At the port end of a boat's propeller boom, one housing holds the motor, its speed controller and a side lamp. The datum is where the motor's axis crosses the boom arm's axis, at right angles.

- Arm: 25 mm tube ending 48 mm inboard, with an upright M4 bolt at 64 mm.
- Motor: seat 18 mm aft of the datum, four M3 on a 25 mm circle, foot 50 mm across. Thrust 27 N forward, torque up to 0.77 N m.
- Three 2.5 mm motor leads with their 11 mm plug leave at the foot's inboard rim. A split grommet for a 12 mm hole keeps them off the metal.
- Controller: potted, 28 x 40 mm, 23 mm deep with plugs. It hangs on a flat cover in front, which is its heat sink and comes off forward.
- Supply cable: 7 mm, arriving 14.5 mm ahead of and 14.5 mm below the arm's axis.
- Lamp: M12 x 1, screwed into the housing, pointing outboard.
- Rain and spray; water must run out, by a 3 mm hole low in the cover.
- 50 a year.

Motor seat and arm socket must be square to each other, so both are cut in one piece of 6061-T6, milled from a block and anodised. At 50 a year a casting tool would not pay.

The body is 40 x 76 x 36 mm. A pocket 34 x 60 mm opens forward, 32 mm deep, which leaves 9 mm behind the controller's plugs for a loop in the leads. Its 7 mm corners let a stout cutter reach the floor.

The 4 mm floor carries the motor on four 3.4 mm holes. A 12 mm hole beside the foot passes the leads and their plug. The end walls are 8 mm thick, for four M3 cover threads and the lamp's M12 x 1 thread, which is drawn as a plain 12 mm hole.

The arm enters a 30 mm socket with flats for the bolt's head and nut. The cable's 7.5 mm notch is open toward the cover, so cable, controller and cover lift off together. The pocket is not sealed; it drains through the cover.

CAD program (OpenSCAD, mm):

```openscad
// Port motor pod.

$fn = 96;
eps = 0.01;

PITCH = 0.5;  // M3, ISO 261 coarse
CLEAR = 3.4;  // M3, ISO 273 medium
SLEEVE_D = 34;
SLEEVE_FLATS = 32;
SLEEVE_L = 30;
SOCKET_BORE = 25.2;
BOLT_IN = 16;  // from a tube's end to its cross bolt
BOLT_HOLE = 4.2;  // the close hole clocks the tube
LEAD_IN = 0.5;
POD_DEPTH = 36;
POD_W = 40;
POD_OUT = 28;
POD_IN = 48;
POD_CORNER = 12;
POD_SIDE = 3;  // three walls, and the radius of the pocket's corners
POD_END = 8;
POD_FLOOR = 4;
POD_POCKET_R = 7;
COVER_SCREW_Y = 6.5;
COVER_THREAD = 7;
PHASE_HOLE = 12;
PHASE_Z = 33;
MOTOR_CABLE_OFF = 14.5;
NOTCH_W = 7.5;  // the cable's way into the pod, open toward the cover
NOTCH_L = 16;
LAMP_D = 12;
MOTOR_PCD = 25;
MOTOR_SCREWS = [for (u = [-1, 1], v = [-1, 1]) [u, v] * MOTOR_PCD / 2 / sqrt(2)];
COVER_SCREWS = [for (y = [-COVER_SCREW_Y, COVER_SCREW_Y], z = [POD_END / 2 - POD_OUT, POD_IN - POD_END / 2]) [y, z]];

side = 1;  // port 1, starboard -1
face = POD_DEPTH / 2;

// A (y, z) outline, extruded along x from the given place.
module extrude_x(x, length) {
    translate([x, 0, 0])
        rotate([90, 0, 90])
            linear_extrude(length)
                children();
}

// A blind thread down from z = 0; the core hole runs three pitches further.
module tapped_hole(d, depth) {
    core = (d - PITCH) / 2;
    bottom = depth + 3 * PITCH;
    rotate_extrude()
        polygon([[0, 3], [d / 2, 3], [d / 2, -depth], [core, -depth], [core, -bottom], [0, -bottom]]);
}

// A socket's section: round, with two flats for the cross bolt, which lies along y.
module sleeve_outline() {
    intersection() {
        circle(d = SLEEVE_D);
        square([2 * SLEEVE_D, SLEEVE_FLATS], center = true);
    }
}

// The socket's bore, from its floor at z = 0, with lead-in and cross hole.
module sleeve_bore() {
    bore = SOCKET_BORE / 2;
    rotate_extrude()
        polygon([
            [0, 0], [bore, 0], [bore, SLEEVE_L - LEAD_IN],
            [bore + LEAD_IN + eps, SLEEVE_L + eps], [0, SLEEVE_L + eps]
        ]);
    translate([0, 0, BOLT_IN])
        rotate([90, 0, 0])
            cylinder(d = BOLT_HOLE, h = 2 * SLEEVE_D, center = true);
}

module pod_outline() {
    hull() {
        for (s = [-1, 1])
            translate([s * (POD_W / 2 - POD_CORNER), POD_CORNER - POD_OUT])
                circle(POD_CORNER);
        translate([-POD_W / 2, 0])
            square([POD_W, POD_IN]);
    }
}

module pod_pocket() {
    translate([0, (POD_IN - POD_OUT) / 2])
        offset(r = POD_POCKET_R)
            square([
                POD_W - 2 * POD_SIDE - 2 * POD_POCKET_R,
                POD_IN + POD_OUT - 2 * POD_END - 2 * POD_POCKET_R
            ], center = true);
}

// The pod's y points up on the port side and down on the starboard side; the notch lies low on both.
module notch_outline(side) {
    translate([-side * MOTOR_CABLE_OFF, POD_IN - NOTCH_L / 2])
        hull()
            for (s = [-1, 1])
                translate([0, s * NOTCH_L / 2])
                    circle(d = NOTCH_W);
}

difference() {
    union() {
        extrude_x(-face, POD_DEPTH) pod_outline();
        translate([0, 0, POD_IN - 1])
            linear_extrude(SLEEVE_L + 1)
                sleeve_outline();
    }
    translate([0, 0, POD_IN]) sleeve_bore();
    extrude_x(POD_FLOOR - face, POD_DEPTH - POD_FLOOR + eps) pod_pocket();
    extrude_x(face - NOTCH_W, NOTCH_W + eps) notch_outline(side);
    extrude_x(-face - eps, POD_FLOOR + 2 * eps) {
        for (p = MOTOR_SCREWS)
            translate(p) circle(d = CLEAR);
        translate([0, PHASE_Z]) circle(d = PHASE_HOLE);
    }
    for (p = COVER_SCREWS)
        translate([face, p[0], p[1]])
            rotate([0, 90, 0])
                tapped_hole(3, COVER_THREAD);
    translate([0, 0, -POD_OUT - eps])
        cylinder(d = LAMP_D, h = POD_END + 1 + eps);
}
```
